A 35 mm square stiffening tube with 2 mm walls runs down the outside of a lifting arm and ends in a 45° cut that faces outward and down. Its top is already welded shut. This part closes the cut end for good, against dirt and snagging, before the arm is powder coated. It carries no load worth counting. 24 are needed each year.

A 45° cut through a 35 mm tube is 49.5 mm long, so the cap is a plate of 49 × 35 mm with corners rounded to 3 mm like the tube's. It is laser-cut from 2 mm S355, as thick as the wall it is welded to, so both edges heat alike.

With the top already shut, the last weld would trap air that swells and blows through the bead. A 3 mm hole in the middle lets it out, then and in the coating oven. As the cap faces down, little water gets in through the hole.

CAD program (FreeCAD, mm):

```python
"""Doubler cap."""

import FreeCAD as App
import Part
from FreeCAD import Vector

UP = Vector(0, 0, 1)
ARM, ARM_WALL, ARM_CAP_T = 35, 2, 2


def holes(shape, points, way, d, depth):
    for p in points:
        shape = shape.cut(Part.makeCylinder(d / 2, depth, p, way))
    return shape


def slab(length, width, thickness, r):
    box = Part.makeBox(length, width, thickness, Vector(-length / 2, -width / 2, 0))
    corners = [
        e for e in box.Edges
        if abs(e.Vertexes[0].Z - e.Vertexes[-1].Z) > thickness / 2
    ]
    return box.makeFillet(r, corners)


cap = slab(49, ARM, ARM_CAP_T, ARM_WALL + 1)
cap = holes(cap, [Vector(0, 0, 0)], UP, 3, ARM_CAP_T)  # weld vent

result = cap
Part.show(result)
```
